- Service panel that closes the left front of a gripper's housing and comes off to the left.
- Datum: gripper axis, x right, y back; heights from the bench.
- Opening: everything left of x 0.5 mm between heights 166.5 and 466.5, back to y 84, with 8.5 mm corner radii.
- The housing's outside must run on across the panel. Lower part: front y -56, flank x -43, corner radius 18. Upper part: front y -58, flank x -48, radius 22. They meet in a step along an arc through (x, height) (-49, 332), (1, 278) and (62, 240), with a 3 mm bevel. All sides taper 1° toward the front.
- Housing: 2.5 mm wall; at x -15 a tab reaches behind the panel from above and another from below.
- Mast: 18 mm plate at y 72 to 90, left edge at x -40.3 below height 335 and -45.3 above 352.
- Inside, a motor's side stands at x -43.2 above height 430. The shelf under it, at heights 420 to 430, has its left edge at x -43 and its front at y -45, with a 16 mm corner radius.
- Behind the front wall the gripper runs up and down. It reaches forward to y -50, up to height 246.
- Wiped with ethanol, pushed by hands. 150 yearly.

The outside is given, so what's left is wall, seam and fixing. A stepped shell with tapered sides at 150 a year suits vacuum-cast polyurethane, painted, with a 2.5 mm wall. Beside the motor that wall leaves about 1 mm. The tightest place is the shelf's edge near y -29, where the flank has tapered in and about 0.5 mm is left.

The panel stops 1 mm short of the opening's edge at the front, top and bottom. This even seam hides small differences in shrinkage between two castings.

A thin wall would gape along the upright front seam if it were held only at the back. Two tongues, 98 and 164 mm long, therefore rise from its inside and reach 5 mm past x = 0 behind the housing's front wall, with 0.2 mm of play. There is one on each side of the step, because the two fronts lie at different depths. The back of the lower one, at y -51, clears the moving gripper by 1 mm, so it can't be made thicker.

To fit it, the fitter slides the panel in from the left until the tongues are home. Three countersunk M3 screws then go through the flank into the mast's edge, two below the step and one above. The front carries no screws.

The part in build123d (millimetres):

```python
"""Side panel."""

import math
from build123d import *

UP, DOWN, FRONT, BACK, RIGHT, LEFT = Rot(0, 0, 0), Rot(180, 0, 0), Rot(90, 0, 0), Rot(-90, 0, 0), Rot(0, 90, 0), Rot(0, -90, 0)
ABOVE, BELOW = (Align.CENTER, Align.CENTER, Align.MIN), (Align.CENTER, Align.CENTER, Align.MAX)
CUT = Mode.SUBTRACT


def row(pitch, count=2, middle=0):
    return [middle + pitch * (k - (count - 1) / 2) for k in range(count)]


def grid(xs, ys, zs, face=UP, frame=UP):
    """A place at each x, y and z (one size or several), looking the way of face."""
    xs, ys, zs = (v if isinstance(v, (list, tuple)) else [v] for v in (xs, ys, zs))
    return [frame * Pos(x, y, z) * face for x in xs for y in ys for z in zs]


HEIGHT = 648
BASE_Z = 4
BASE_TOP = 56
FRAME_Z = 597
BASE_SKIN = 8
FRAME_T = 10
CAP_WALL = 3
FRAME_TOP = FRAME_Z + FRAME_T
POST_FACE = 52
SHEET = 1.5
BRACKET_T = 2
DIAGONAL = Rot(0, 0, 45)
DECK_T = 4
PLACE_PITCH = 101
LOCATOR_T = 1.5
LEAF_X = (22.5, 40)
LEAF_T = 0.5
LEAF_WASHER_T = 0.3
STRIPPER_Z = 208
BLOCK_Z = 212
BLOCK_TOP = 234
SEAL_TOP = 240
PISTON_HEAD = 5
ASPIRATE, BLOW_OUT, EJECT = 16, 2, 13  # 16 of stroke draws 28 microlitres; the stripper runs down to the nozzles' ends
PISTON_Z = SEAL_TOP + EJECT + BLOW_OUT
DRIVE_Z, DRIVE_TOP, NUT_L, PLATE = PISTON_Z + PISTON_HEAD, PISTON_Z + 31, 18, 10
MOTOR_PLATE_Z = DRIVE_TOP + NUT_L + ASPIRATE
BLOCK_Y = (-45, 48)
STRIPPER_COLUMNS = grid(row(118), row(54), 0)
GRIPPER_X = -150
SLIDE_Y, SLIDE_TOP, MAST_X, MAST_Y, MAST_TOP = (48, 56), 390, (-195.3, 84.3), (72, 90), 490.3
SLIDE_SCREW_X = row(118) + row(44)
NECK_X = -39
LEG_X, LEG_Z = (-190.3, -96), 148.7  # the mast's leg closes the gripper housing at the rear
OVERRUN = 2
LIFT_Y = 38
SHELF_Z = SLIDE_TOP + PLATE + NUT_L + OVERRUN
COVER_WALL, COVER_DRAFT, COVER_TOP, COVER_BACK, COVER_SCREW_Y = 2.5, 1, 493, 84, 78
COVER_FRONT = -58
SHELL_X, SHELL_R, SHELL_FRONT, SHELL_Z = (-43, 60), (18, 2), -56, 146
STEP_X, STEP_R, STEP_FRONT, STEP_BEVEL = (-48, SHELL_X[1]), (22, 3.5), COVER_FRONT, 3  # hood and head cover pass behind the front posts
STEP_EDGE = [(-49, 332), (1, 278), (62, 240)]  # above this arc the gripper housing stands proud
PANEL_X, PANEL_Z, PANEL_R, SEAM = 0, (167, 466), 8, 1
JAW_BASE_Z = 234
JAW_X = (-14, 40)
JAW_Z = 219.25
JAW_T = 9.5
JAW_RUNNER_Y = 25
FINGER_T = 2.5
RAILS = {20: (17.5, 60, 6, 9.5, 8.5), 15: (10, 40, 3.5, 6, 4.5), 9: (6.5, 20, 3.5, 6, 3.5)}  # width: height, pitch, hole, counterbore, its depth
RUNNERS = {20: (77.5, 44, 4.6, 30, 36, 32, 5, 6), 15: (58.8, 32, 4, 16, 25, 25, 3, 4), 9: (28.9, 20, 2, 10, 10, 15, 3, 3)}  # length, width, gap, top, pitches, thread, depth
MOTORS = {23: (56.4, 56, 47.14, 38.1), 17: (42.3, 48, 31, 22)}  # NEMA size: side, length, screw pitch, pilot
END_STOP = 10
TIE_ARM = 9
BELT_T = 1.2
CHAIN_R = 28
CHAIN_H = 15
CHAIN_END = 20
X_CENTRES = 672
Y_CENTRES = 390
BEAM_Y = (58, 78)
BEAM_Z = (491, 567)
X_RAIL_Z = 553
X_BELT_Z = 519
FOOT_T = 30
Y_MOTOR_Y = 225
MOTOR_BLOCK_H = 35
SPACER_L = 8
IDLER_L = 13
X_IDLER = Pos(-X_CENTRES / 2, BEAM_Y[0], X_BELT_Z) * FRONT
Y_IDLER = Pos(0, Y_MOTOR_Y - Y_CENTRES, FRAME_Z) * Rot(0, 0, 90) * DOWN
CLAMP_T = 12
ARM_L = 110
ARMS = grid(row(716), BEAM_Y[0], 511, FRONT)
ANCHOR_X, Y_CHAIN_Y, CHAIN_SPAN = 278, -88, 2 * CHAIN_R + CHAIN_H + 1
TOWER_X = ANCHOR_X - CHAIN_SPAN
TRAY_X = (-270, 25)
BOARD_T = 1.6
CAP_PILLARS = grid(row(310, 3), row(200), HEIGHT - CAP_WALL)
CAP, BUTTON, SUNK, PAN, THUMB = "ISO4762 M", "ISO7380 M", "ISO10642 M", "ISO7045 M", "thumb screw M"
CLEARANCE, COUNTERBORE = {2: 2.2, 3: 3.4, 4: 4.5, 5: 5.5, 6: 6.6}, {3: 6.5, 4: 8, 5: 10, 6: 11}
SCREWS = {
    "Post screw": (CAP, 6, 25, BASE_SKIN - 1, grid(43.5, row(32), BASE_TOP, DOWN, DIAGONAL)),
    "Frame screw": (CAP, 6, 25, FRAME_T, grid(43.5, row(32), FRAME_Z, UP, DIAGONAL)),
    "Strip screw": (BUTTON, 3, 6, SHEET, grid(POST_FACE - SHEET, row(18), row(200, 3, 275), RIGHT, DIAGONAL)),
    "Fascia screw": (BUTTON, 4, 10, SHEET, grid(row(170, 3), 10.5, FRAME_Z, DOWN)),
    "Cap screw": (SUNK, 3, 8, CAP_WALL, CAP_PILLARS),
    "Deck screw": (BUTTON, 5, 10, DECK_T / 2, grid((-290, 206), (-225, 116), BASE_TOP)),
    "Locator screw": (BUTTON, 4, 6, LOCATOR_T, grid(0, row(PLACE_PITCH), 0)),
    "Leaf screw": (PAN, 2, 2, LEAF_T + LEAF_WASHER_T, grid(row(10, 2, sum(LEAF_X) / 2), 52, LOCATOR_T)),  # the washer keeps its tip off the deck
    "X rail screw": (CAP, 5, 20, 9, grid(row(RAILS[20][1], 12), 0, 0)),
    "Y rail screw": (CAP, 5, 18, 9, grid(row(RAILS[20][1], 5), 0, 0)),
    "Lift rail screw": (CAP, 3, 12, 5.5, grid(row(RAILS[15][1], 5), 0, 0)),
    "Jaw rail screw": (CAP, 3, 10, 3, grid(row(RAILS[9][1], 5), 0, 0)),
    "X runner screw": (CAP, 5, 18, 12.8, grid(*map(row, RUNNERS[20][4:6]), RUNNERS[20][3])),
    "Y runner screw": (CAP, 5, 35, FOOT_T, grid(*map(row, RUNNERS[20][4:6]), RUNNERS[20][3])),
    "Lift runner screw": (CAP, 3, 8, 4.5, grid(*map(row, RUNNERS[15][4:6]), RUNNERS[15][3])),
    "Jaw runner screw": (CAP, 3, 12, JAW_T, grid(*map(row, RUNNERS[9][4:6]), RUNNERS[9][3])),
    "Beam screw": (CAP, 6, 25, 13.5, grid(0, BEAM_Y[1], (544, 558), FRONT)),
    "Motor screw": (CAP, 4, 10, 5, grid(row(MOTORS[23][2]), row(MOTORS[23][2]), 0, DOWN)),
    "Jaw motor screw": (CAP, 3, 10, 6, grid(row(MOTORS[17][2]), row(MOTORS[17][2]), 0)),
    "Motor block screw": (CAP, 5, 12, 4.5, grid(0, row(43), MOTOR_BLOCK_H)),
    "X idler screw": (CAP, 5, 50, SPACER_L + IDLER_L, [X_IDLER]),
    "Y idler screw": (CAP, 5, 40, SPACER_L + IDLER_L, [Y_IDLER]),
    "Clamp screw": (CAP, 3, 30, 24, grid(row(8), CLAMP_T / 2, 0)),
    "Belt screw": (CAP, 3, 20, CLAMP_T + BELT_T, grid(row(21), -BELT_T, (7, 24), BACK)),
    "Trough screw": (BUTTON, 5, 10, BRACKET_T, [p * Pos(0, 0, ARM_L) for p in ARMS]),
    "Chain screw": (BUTTON, 3, 5, 2.5, grid(-CHAIN_END / 2, row(8), 0)),
    "Anchor screw": (BUTTON, 4, 10, BRACKET_T, grid(ANCHOR_X + 14, row(18, 2, Y_CHAIN_Y + 18), FRAME_TOP)),
    "Tower screw": (BUTTON, 4, 10, BRACKET_T, grid(row(12, 2, TOWER_X - 20), sum(BEAM_Y) / 2, BEAM_Z[1])),
    "Tow bracket screw": (BUTTON, 4, 10, BRACKET_T, grid(NECK_X, MAST_Y[0], row(12, 2, X_RAIL_Z), FRONT)),
    "End stop screw": (BUTTON, 5, 16, END_STOP + 1, [UP]),
    "Shelf screw": (CAP, 5, 30, MAST_Y[1] - MAST_Y[0], grid((-177, -153, -60, 40), MAST_Y[0], SHELF_Z + PLATE / 2, BACK)),
    "Nut screw": (CAP, 3, 10, 4, [Rot(0, 0, a) * Pos(10, 0) for a in range(45, 360, 90)]),
    "Nut bracket screw": (CAP, 4, 20, PLATE, grid(row(34), sum(SLIDE_Y) / 2 - LIFT_Y, -PLATE)),
    "Block screw": (CAP, 4, 12, 3.6, grid(SLIDE_SCREW_X, SLIDE_Y[0], (BLOCK_Z + 6, BLOCK_TOP - 6), BACK)),
    "Motor plate screw": (CAP, 4, 12, 3.6, grid(SLIDE_SCREW_X, SLIDE_Y[0], MOTOR_PLATE_Z + PLATE / 2, BACK)),
    "Seal plate screw": (CAP, 3, 8, 2.5, grid(row(30, 4), row(80), BLOCK_TOP)),
    "Piston plate screw": (CAP, 3, 12, 7.5, grid(row(120), row(74), DRIVE_Z) + grid(row(50), row(79), DRIVE_Z)),
    "Stripper screw": (SUNK, 3, 10, BLOCK_Z - STRIPPER_Z, [p * Pos(0, 0, BLOCK_Z) * DOWN for p in STRIPPER_COLUMNS]),
    "Housing screw": (BUTTON, 3, 8, COVER_WALL, grid(row(80), BLOCK_Y[0], MOTOR_PLATE_Z + PLATE / 2, FRONT)),
    "Thumb screw": (THUMB, 3, 8, COVER_WALL, grid(9, BLOCK_Y[0], 226, FRONT)),
    "Jaw base screw": (CAP, 4, 16, 8, grid((-26, 30), SLIDE_Y[0], JAW_BASE_Z + PLATE / 2, BACK)),
    "Finger screw": (SUNK, 3, 8, FINGER_T, grid(row(9), JAW_Z, 0)),
    "Spring screw": (CAP, 3, 16, 9, grid(JAW_X[0], JAW_RUNNER_Y, 0, LEFT)),
    "Shell screw": (SUNK, 3, 8, COVER_WALL + 0.2, grid((-29, 40), COVER_SCREW_Y, LEG_Z, DOWN) + grid(MAST_X[0] - GRIPPER_X, COVER_SCREW_Y, 476, LEFT) + grid(50, COVER_SCREW_Y, MAST_TOP)),
    "Cover screw": (SUNK, 3, 8, COVER_WALL + 0.2, grid(MAST_X[1], COVER_SCREW_Y, (275, 470), RIGHT) + grid(16, COVER_SCREW_Y, MAST_TOP)),
    "Panel screw": (SUNK, 3, 8, COVER_WALL + 0.2, grid(LEG_X[0] - GRIPPER_X, COVER_SCREW_Y, (185, 300), LEFT) + grid(MAST_X[0] - GRIPPER_X, COVER_SCREW_Y, 448, LEFT)),
    "Tray screw": (BUTTON, 4, 10, BRACKET_T, grid((TRAY_X[0] + 8, TRAY_X[1] - 8), (133, 250), FRAME_TOP)),
    "Supply screw": (BUTTON, 3, 4, BRACKET_T, grid(row(117), row(77), 0, DOWN)),  # the supply takes 2 of screw at most
    "Board screw": (BUTTON, 3, 6, BOARD_T, [UP]),
    "Mount screw": (BUTTON, 3, 6, 2, grid(TIE_ARM, 0, 0)),
    "Short mount screw": (BUTTON, 3, 5, 2, grid(TIE_ARM, 0, 0)),  # its thread is blind in the base's skin
}


def holes(places, d, z0, z1):
    with Locations([p * Pos(0, 0, z0) for p in places]):
        Cylinder(d / 2, z1 - z0, align=ABOVE, mode=CUT)


def spots(screw, frames=(UP,)):
    return [frame * p for frame in frames for p in SCREWS[screw][4]]


def cleared(screw, frames=(UP,), sink=0):
    standard, d, _, grip, _ = SCREWS[screw]
    holes(spots(screw, frames), CLEARANCE[d], 0, grip)
    if sink:
        holes(spots(screw, frames), COUNTERBORE[d], grip, grip + sink)
    if standard == SUNK:
        with Locations([p * Pos(0, 0, grip) for p in spots(screw, frames)]):
            Cone(0, 1.12 * d, 1.12 * d, align=BELOW, mode=CUT)


def turned(*profile):
    with BuildPart() as part:
        with BuildSketch(Plane.XZ):
            Polygon(*profile, align=None)
        revolve()
    return part.part


def drafted(xs, ys, zs, radii, inset=0, crown=0, edge=None, rounded=0):
    """The lower edge is level, with rounded corners, or an arc through three points."""
    left, right, front, back = xs[0] + inset, xs[1] - inset, ys[0] + inset, ys[1]
    lean = (back - front) * math.tan(math.radians(COVER_DRAFT))
    with BuildPart() as body:
        with BuildSketch() as plan:
            with BuildLine():
                sides = Polyline((right - lean, front + crown), (right, back), (left, back), (left + lean, front + crown))
                SagittaArc(sides @ 0, sides @ 1, crown) if crown else Line(sides @ 0, sides @ 1)
            make_face()
            for x, radius in zip(xs, radii):
                fillet(plan.vertices().sort_by_distance((x, front))[0], max(radius - inset, 1.5))
        extrude(amount=HEIGHT)
        with BuildSketch(Plane.XZ.offset(-back)) as view:
            with BuildLine():
                low = ThreePointArc(*edge) if edge else Line((left - 0.5, zs[0]), (right + 0.5, zs[0]))
                Polyline(low @ 1, ((low @ 1).X, zs[1]), ((low @ 0).X, zs[1]), low @ 0)
            make_face()
            if rounded:
                fillet(view.vertices().group_by(Axis.Y)[0], rounded)
        extrude(amount=back - front + 1, taper=COVER_DRAFT, mode=Mode.INTERSECT)
    return body.part


def eased(body, side, radius):
    """Rounds the edges of the bottom (side 0) or top (side -1), all but the rear one."""
    return body.fillet(radius, body.faces().sort_by(Axis.Z)[side].edges().sort_by(Axis.Y)[:-1])


def gripper_shell():
    """The stepped skin that housing and side panel share."""
    def foot(inset):
        return eased(drafted(SHELL_X, (SHELL_FRONT, COVER_BACK), (SHELL_Z + inset, SLIDE_TOP), SHELL_R, inset), 0, COVER_WALL / 2)

    def hood(inset):
        arc = [(x, z + 2.4 * inset) for x, z in STEP_EDGE]
        return eased(drafted(STEP_X, (STEP_FRONT, COVER_BACK), (1, COVER_TOP - inset), STEP_R, inset, edge=arc), -1, COVER_WALL / 2)

    with BuildPart() as shell:
        add(hood(0))
        chamfer(shell.faces().sort_by(Axis.Z)[0].edges().sort_by(Axis.Y)[:-1], STEP_BEVEL)
        add(foot(0))
        add([hood(COVER_WALL), foot(COVER_WALL)], mode=CUT)
    return shell.part


def panel_field(margin):
    with BuildPart() as field:
        with BuildSketch(Plane.XZ), Locations((PANEL_X - 50, sum(PANEL_Z) / 2)):
            RectangleRounded(100 + 2 * margin, PANEL_Z[1] - PANEL_Z[0] + 2 * margin, PANEL_R + margin)
        extrude(amount=100, both=True)
    return field.part


def tongue(front, x, z, wide, turn):
    """Rises from the inside of a front wall and reaches behind the next one, across the seam at x, z."""
    gap, high = COVER_WALL + 0.2, 2 * COVER_WALL
    with BuildPart() as lip:
        with BuildSketch(Pos(x, front, z) * Rot(0, turn, 0)):
            Polygon((-4, 1), (-1, 1), (-1, gap), (5, gap), (5, high), (-4, high), align=None)
        extrude(amount=wide / 2, both=True)
    return lip.part


foot = turned((0, 0), (15, 0), (15, BASE_Z), (5, BASE_Z), (5, 29), (0, 29))

with BuildPart() as panel:
    add(gripper_shell())
    add(panel_field(-SEAM / 2), mode=Mode.INTERSECT)
    add(tongue(SHELL_FRONT, PANEL_X, 225, 98, 0))
    add(tongue(STEP_FRONT, PANEL_X, 375, 164, 0))
    cleared("Panel screw")

result = panel.part
```
